- A finger grip for the small screw that locks a drone's arm; used at every flight, often with wet gloves.
- Datum: the shoulder at the foot of the screw's stem.
- Stem: 4.01 mm over its knurl, 10 mm long, with a tapered end.
- The screw passes through a lug, whose flat face is 0.7 mm from the datum when locked. The lug reaches 6.5 to 7 mm from the axis on three sides.
- The knob must never come off, because it also keeps the screw in its lug.
- The screw has a 3.8 mm neck and a finished conical tip, which assembly must not mark.
- Torque: finger tight only.
- Fertiliser spray and daily rinsing. 1,200 a year.

With a slender screw behind it, the knob must go on with little force and still hold for good. A press fit does not surely do both: a 4.00 mm bore gives the stem's knurl only 0.01 mm of interference, and reamed to H7 it may come out 0.012 mm over size, which leaves the knurl no bite, while a tighter fit could upset the 3.8 mm neck under the press. I therefore bore the knob to 4.05 mm, so that it slips over the knurl with 0.04 mm to spare and is bonded there with high-strength retaining compound and its activator. Over the stem's 126 mm², even 5 N/mm² of shear carries 1.2 N m, more than fingertips can give a 12 mm grip. The compound goes into the bore, not on the stem, so that none is wiped into the lug's thread.

The grip is 12 mm in diameter and 6 mm long, with a knurled rim for wet gloves. It stands on a neck 7 mm in diameter and 4 mm long. When locked, the grip is therefore 4.7 mm from the lug's face, and fingertips can get round it. The whole knob is 10 mm long, like the stem, and its outer edge is chamfered.

All of it is turned, reamed and knurled off one bar of 303 stainless, then tumbled and passivated. No second set-up is needed.

CAD program (CadQuery, mm):

```python
"""Lock knob."""

import cadquery as cq

LEAD_IN = 0.5
KNOB_BORE = 4.05  # slips over the stem's 4.01 mm knurl and is bonded there with retaining compound
KNOB_D = 12
KNOB_HEAD = 6
KNOB_NECK_D = 7
KNOB_LONG = 10
KNOB_PROFILE = [(KNOB_NECK_D, 0), (KNOB_NECK_D, KNOB_LONG - KNOB_HEAD), (KNOB_D, KNOB_LONG - KNOB_HEAD), (KNOB_D, KNOB_LONG - LEAD_IN), (KNOB_D - 1, KNOB_LONG)]
profile = [(KNOB_BORE, 0), *KNOB_PROFILE, (KNOB_BORE, KNOB_LONG)]

result = (
    cq.Workplane("XZ")
    .polyline([(d / 2, z) for d, z in profile])
    .close()
    .revolve(360, (0, 0, 0), (0, 1, 0))
)
```
